Kit wheels and beams are pinned to the turning face of a robot's gear motor, and this part is that face and its shaft. Along the axis, from the housing's nominal back, the last gear offers a square hole, 3.66 mm wide at z 8.7 and 3.82 at z 16.45, with slots 1.8 wide reaching 2.36 mm out below ledges at z 10.3; the housing has a 6.25 bore from z 16.6 to 22.3, 7.6 above that, a boss up to z 24.75, a recess floor at z 23.9, and a ring 23.6 across up to z 26.3. The kit needs a face at z 31.9, four 4.85 pin holes 8 mm from the axis and 7.0 deep, and a socket down to z 24 for a 4.78 cross axle with 1.8 arms; it bears 0.25 N m and pulls up to 40 N; 450,000 are needed a year.

One acetal moulding does it all, since acetal runs in a plain bore and springs at the snap.

- **Torque:** a tapered square stem fills the gear's hole. Just above its slit it is 3.83 mm wide, and 250 / (0.208 × 3.83³) gives 21 MPa in shear, or about 22 with its bore.
- **Holding in:** the slit, 1.1 mm wide, lets two barbs squeeze through the square. They reach 2.27 mm from the axis and catch just below the ledges when a wheel is pulled off.
- **Running:** the 6.0 mm journal has 0.25 mm play, and the underside clears the boss by 0.15.
- **Kit face:** toward the axis the pin holes end at z 24.9, and 1.0 mm of recess below lets a pin's lip spread there. The plate clears the housing's ring by 0.2 mm.

Pockets between the holes and a bore along the stem keep the walls even. The injection mould parts at the plate's lower edge, and two slides form the barbs.

The model, in CadQuery:

```python
"""Output disc."""

import math
import cadquery as cq

M = 8  # module
PLAY = 0.1  # every face stands back from the grid by this
THICK = M - 2 * PLAY
BEAM_W = 7.4
BORE = 4.85
SINK_D, SINK_H = 6.2, 0.8  # its counterbore
LEAD_IN = 0.15
GRIP = THICK - SINK_H  # from a hole's mouth to the shoulder that a pin's lips catch
RING_R = 3.65
POCKET_W = 5.4  # coring between two holes
AXLE_D, AXLE_ARM, AXLE_END = 4.78, 1.8, 1
AXLE_TIGHT, AXLE_FREE = 0.03, 0.02  # a socket grips the arms' tips and clears their flanks, so that a child can push the axle in
DRAFT = 0.6
SLOPE = math.tan(math.radians(DRAFT))
MOTOR_H = 3 * M
FLOOR = 1.7
SKIRT_R = 11.85
DISC_Z, DISC_PLATE, DISC_TOP = 24.9, (26.5, 30.2), 4 * M - PLAY
GEAR_TOP = 16.3
DISC_JOURNAL = 6
DISC_NECK = 7.2
STEM, STEM_Z, STEM_SPLIT, STEM_SLOT, STEM_LEDGE, STEM_BARB, SOCKET_Z = 3.7, 8.9, 14.8, 1.1, 10.3, 0.42, 8.7
HUB_TOP = GEAR_TOP + 0.15  # where the disc's journal stands on the output gear


def level(z):
    return cq.Workplane("XY", origin=(0, 0, z))


def drafted(length, width, z0, z1):
    """A block or pocket that narrows from z0 toward z1 by the draft."""
    lean = abs(z1 - z0) * SLOPE
    return (
        level(z0)
        .rect(length, width)
        .workplane(offset=z1 - z0)
        .rect(length - 2 * lean, width - 2 * lean)
        .loft(ruled=True)
    )


def post(radius, z0, z1):
    """A round post or cored hole with this radius at its far end z1."""
    height = abs(z1 - z0)
    cone = cq.Solid.makeCone(
        radius + height * SLOPE, radius, height, cq.Vector(0, 0, z0), cq.Vector(0, 0, z1 - z0)
    )
    return cq.Workplane(obj=cone)


def mouth(narrow):
    """Half profile of a pin hole from its face inward, ending at its narrowest place."""
    wide = BORE / 2 + (narrow - SINK_H) * SLOPE
    return [(SINK_D / 2 + 0.03, 0), (SINK_D / 2 - 0.03, -SINK_H), (wide + LEAD_IN, -SINK_H), (wide, -SINK_H - LEAD_IN), (BORE / 2, -narrow)]


def hourglass(depth):
    """The cored pocket between neighbouring holes."""
    outlines = []
    for z, lean in [(0, 0), (-depth, depth * SLOPE)]:
        ring, y = RING_R + lean, POCKET_W / 2 - lean
        x = M / 2 - math.sqrt(ring**2 - y**2)
        outline = (
            level(z)
            .moveTo(-x, y)
            .lineTo(x, y)
            .threePointArc((M / 2 - ring, 0), (x, -y))
            .lineTo(-x, -y)
            .threePointArc((ring - M / 2, 0), (-x, y))
            .close()
            .val()
        )
        outlines.append(outline.fillet2D(0.3 - lean, outline.Vertices()))
    return cq.Workplane(obj=cq.Solid.makeLoft(outlines, True))


def cross(across, arm, z):
    r, h = across / 2, arm / 2
    tip = math.sqrt(r**2 - h**2)
    section = (
        level(z)
        .moveTo(tip, -h)
        .threePointArc((r, 0), (tip, h))
        .lineTo(h, h)
        .lineTo(h, tip)
        .threePointArc((0, r), (-h, tip))
        .lineTo(-h, h)
        .lineTo(-tip, h)
        .threePointArc((-r, 0), (-tip, -h))
        .lineTo(-h, -h)
        .lineTo(-h, -tip)
        .threePointArc((0, -r), (h, -tip))
        .lineTo(h, -h)
        .close()
        .val()
    )
    return section.fillet2D(0.3, [v for v in section.Vertices() if math.hypot(v.X, v.Y) < arm])


WAIST = (AXLE_D - AXLE_TIGHT, AXLE_ARM + AXLE_FREE)
SOCKET_FLOOR = (WAIST[0] - 2 * AXLE_END * SLOPE, WAIST[1])  # a blind socket is as tight as a waist where the axle's rounded end begins


def cross_hole(z0, z1):
    """A blind socket for a cross axle with a lead-in at z0 and its floor at z1."""
    depth = abs(z1 - z0)
    stations = [(z0, depth * SLOPE + 0.2), (z0 + math.copysign(0.3, z1 - z0), (depth - 0.3) * SLOPE), (z1, 0)]
    across, arm = SOCKET_FLOOR
    sections = [cross(across + 2 * grow, arm + 2 * grow, z) for z, grow in stations]
    return cq.Workplane(obj=cq.Solid.makeLoft(sections, True))


def stem():
    """The square that carries the torque from the output gear to the disc."""
    side = STEM + 2 * (HUB_TOP - SOCKET_Z) * SLOPE
    return drafted(side, side, HUB_TOP, STEM_Z)


places = [(M, 0), (0, M), (-M, 0), (0, -M)]
slot_l, slot_w = 2 * M + BEAM_W - 0.1, BEAM_W - 0.1
slot_h = DISC_TOP - DISC_PLATE[1]

disc = (
    post(SKIRT_R - 0.05, *DISC_PLATE)
    .union(level(DISC_PLATE[1]).slot2D(slot_l, slot_w).extrude(slot_h))
    .union(level(DISC_PLATE[1]).slot2D(slot_l, slot_w, 90).extrude(slot_h))
    .union(post(M, DISC_PLATE[0], DISC_Z))
)

# cored between the holes
disc = disc.cut(
    level(DISC_Z)
    .polarArray(7.7, 45, 360, 4)
    .circle(2.3)
    .extrude(DISC_PLATE[1] - 1.3 - DISC_Z, taper=1)
)

disc = (
    disc.union(post(DISC_NECK / 2, DISC_Z, MOTOR_H - FLOOR + 0.3))
    .union(post(DISC_JOURNAL / 2, MOTOR_H - FLOOR + 0.3, HUB_TOP))
    .union(stem())
)

# barbs that hold the disc in when a wheel is pulled off
catch, barb = STEM_LEDGE - 0.12, STEM / 2 + STEM_BARB
disc = disc.union(
    cq.Workplane("XZ")
    .polyline([(0.1 - STEM / 2, STEM_Z), (STEM / 2 - 0.1, STEM_Z), (barb, catch - 0.5), (barb, catch), (-barb, catch), (-barb, catch - 0.5)])
    .close()
    .extrude(AXLE_ARM / 2 - 0.15, both=True)
)
disc = disc.cut(drafted(STEM_SLOT, 2 * STEM, STEM_Z, STEM_SPLIT))

pin_hole = (
    cq.Workplane("XZ")
    .polyline([(0, 0), *mouth(GRIP), (0, -GRIP)])
    .close()
    .revolve(360, (0, 0, 0), (0, 1, 0))
)
for x, y in places:
    disc = disc.cut(pin_hole.translate((x, y, DISC_TOP)))

pocket = hourglass(1.5).translate((M / 2, 0, DISC_TOP))
for turn in (0, 90, 180, 270):
    disc = disc.cut(pocket.rotate((0, 0, 0), (0, 0, 1), turn))

disc = disc.cut(cross_hole(DISC_TOP, MOTOR_H)).cut(post(0.85, STEM_Z, MOTOR_H - 1))

result = disc
```
